- Job: seat a 30 × 20 × 1 mm circuit board level on a live cockroach's arched back, and keep it from shifting.
- Datum: board centre in plan, x rearward, y right; z from the ridge of the back.
- Below: two cloth strips bonded to the back, outer radius 15.32 mm about an axis at z −15, at x −14.3 to −7.7 and −7.0 to −0.4.
- Behind x 0.6 the abdomen moves; its top is at z −0.3.
- Above: board underside at z 3.4, with 1.4 mm holes at x −2.5, y ±6.4. Solder tails hang 0.4 mm below it at y ±8.9, x −13.9 to −8.9; at x −13.9, y −2.5 to 2.5; and at x −5, y −8.5 to −2.5. A key pin hangs 1.2 mm below it at x −5, y −1.5.
- Between: foam pads 18.4 mm wide, 2 mm thick at x −10.4 to −3.3 and 1 mm thick at x −3.2 to 2.2. Their corners are cut away round the tails, the key pin and the pegs.
- Loads on the board: 10 N along x at y −11.4, on the switch; 10 N along y at x 8.6, on the battery plug; 10 N down at x −5, y −4.
- Dry, indoors. 20 a year, no tooling budget.

Twenty a year with no tooling means printing. Resin holds 1.2 mm details, and standing the part on its front fence keeps support marks off the saddle and decks.

The saddle is cut to 15.34 mm radius, 12 mm wide, and ends at x −0.4 with the cloth. Behind it the plate clears the abdomen by 0.6 mm.

Two decks, at z 1.4 and 2.4, match the two pads. The front deck narrows to 13.6 mm, with a wing each side under the pad's outer parts. The fence rises to 0.1 mm below the board between the solder tails, and stays 0.6 mm below it where they hang.

Two 1.2 mm pegs stand in the board's holes, with 0.1 mm clear all round. The push on the switch puts 5 + 10 × 11.4/12.8 = 13.9 N on the nearer one, and that on the battery plug at most √(10² + (10 × 11.1/12.8)²) = 13.2 N. The greater makes 41 MPa at the board's underside, against about 45 for the resin. Rising plain from the deck it would see 123 MPa, so each peg has a cone, 2.0 mm at its foot and cut flat where it would overhang the step.

CAD program (CadQuery, mm):

```python
"""Mount. A saddle with a fence in front, a low deck for the thick pad, a high one for the thin, and two pegs on conical feet for the board.
Here z is from the floor: the ridge of the back, the brief's datum, is at z 13.6."""

import math
import cadquery as cq

SKIN = 0.02  # room for glue under the cloth, and again under the mount
BACK_Z, BACK_R = 13.6, 15.0  # ridge of the thorax, and the radius of its arch
BOARD_L = 30
BOARD_T = 1.0
BOARD_TOP = 18.0
BOARD_Z = BOARD_TOP - BOARD_T
PEGS = [(-2.5, side * 6.4) for side in (-1, 1)]
PEG_D = 1.2
PEG_FOOT_D = 2.0  # under the board each peg widens to this, as it takes most of a push on the battery plug or the switch
PATCH_T = 0.3
PATCH_L = 6.6
PATCH_XS = (-11.0, -3.7)
MOUNT_X0, MOUNT_STEP, MOUNT_X1, MOUNT_HALF, MOUNT_Z = -11.8, -3.2, 2.2, 9.4, 13.6
MOUNT_R, SADDLE_HALF = BACK_R + PATCH_T + 2 * SKIN, 6  # the saddle follows the back's arch this far to each side
MOUNT_WAIST, MOUNT_WING = 6.8, (-8.8, -5.2)  # half width of the low deck, and where its wings start and end
FRONT_PAD_T, REAR_PAD_T, FENCE_T, FENCE_DROP, FENCE_FOOT = 2, 1, 1.3, 0.6, 0.5
FENCE_LIP = (1.0, 0.6)  # along the fence's top: how far it stands forward, and its thickness
STOP_HALF, STOP_DROP = 7.8, 0.1  # between the headers' tails the fence stops the board as it is pressed on


def arch_z(y):
    return BACK_Z - BACK_R + math.sqrt(BACK_R ** 2 - y ** 2)


MOUNT_AXIS_Z = BACK_Z - BACK_R

low, high, fence = BOARD_Z - FRONT_PAD_T, BOARD_Z - REAR_PAD_T, BOARD_Z - FENCE_DROP
lip_x, lip_z = MOUNT_X0 - FENCE_LIP[0], fence - FENCE_LIP[1]

part = (
    cq.Workplane("XZ")
    .polyline([
        (MOUNT_X0, MOUNT_Z - FENCE_FOOT), (MOUNT_X0 + FENCE_T, MOUNT_Z - FENCE_FOOT), (MOUNT_X0 + FENCE_T + FENCE_FOOT, MOUNT_Z), (MOUNT_X1, MOUNT_Z),
        (MOUNT_X1, high), (MOUNT_STEP, high), (MOUNT_STEP, low), (MOUNT_X0 + FENCE_T, low), (MOUNT_X0 + FENCE_T, fence), (lip_x, fence), (lip_x, lip_z), (MOUNT_X0, lip_z),
    ])
    .close()
    .extrude(MOUNT_HALF, both=True)
)
saddle = cq.Workplane("XY", origin=(MOUNT_X0, 0, arch_z(SADDLE_HALF))).box(
    PATCH_XS[-1] + PATCH_L / 2 - MOUNT_X0, 2 * SADDLE_HALF, MOUNT_Z - arch_z(SADDLE_HALF), centered=(False, True, False))
stop = cq.Workplane("XY", origin=(MOUNT_X0, 0, fence)).box(
    FENCE_T, 2 * STOP_HALF, FENCE_DROP - STOP_DROP, centered=(False, True, False))
back = cq.Workplane("YZ", origin=(0, 0, MOUNT_AXIS_Z)).circle(MOUNT_R).extrude(BOARD_L / 2, both=True)
part = part.union(saddle).union(stop).cut(back)

x0, y0, y1 = MOUNT_X0 + FENCE_T, MOUNT_WAIST, MOUNT_HALF + 1
waist = (
    cq.Workplane("XY")
    .polyline([(x0, y0), (MOUNT_WING[0], y0), (MOUNT_WING[1] - 1, MOUNT_HALF), (MOUNT_WING[1], MOUNT_HALF), (MOUNT_WING[1], y0), (MOUNT_STEP, y0), (MOUNT_STEP, y1), (x0, y1)])
    .close()
    .extrude(BOARD_Z)
)
part = part.cut(waist).cut(waist.mirror("XZ"))

for peg in PEGS:
    part = part.union(
        cq.Workplane("XZ", origin=(*peg, 0))
        .polyline([(0, high), (PEG_FOOT_D / 2, high), (PEG_D / 2, BOARD_Z), (PEG_D / 2, BOARD_TOP), (0, BOARD_TOP)])
        .close()
        .revolve(360, (0, 0, 0), (0, 1, 0))
    )
part = part.cut(
    cq.Workplane("XY", origin=(MOUNT_STEP - PEG_FOOT_D, 0, high))
    .box(PEG_FOOT_D, 2 * MOUNT_HALF, REAR_PAD_T, centered=(False, True, False))
)

result = part.edges(">Z").chamfer(0.3)
```
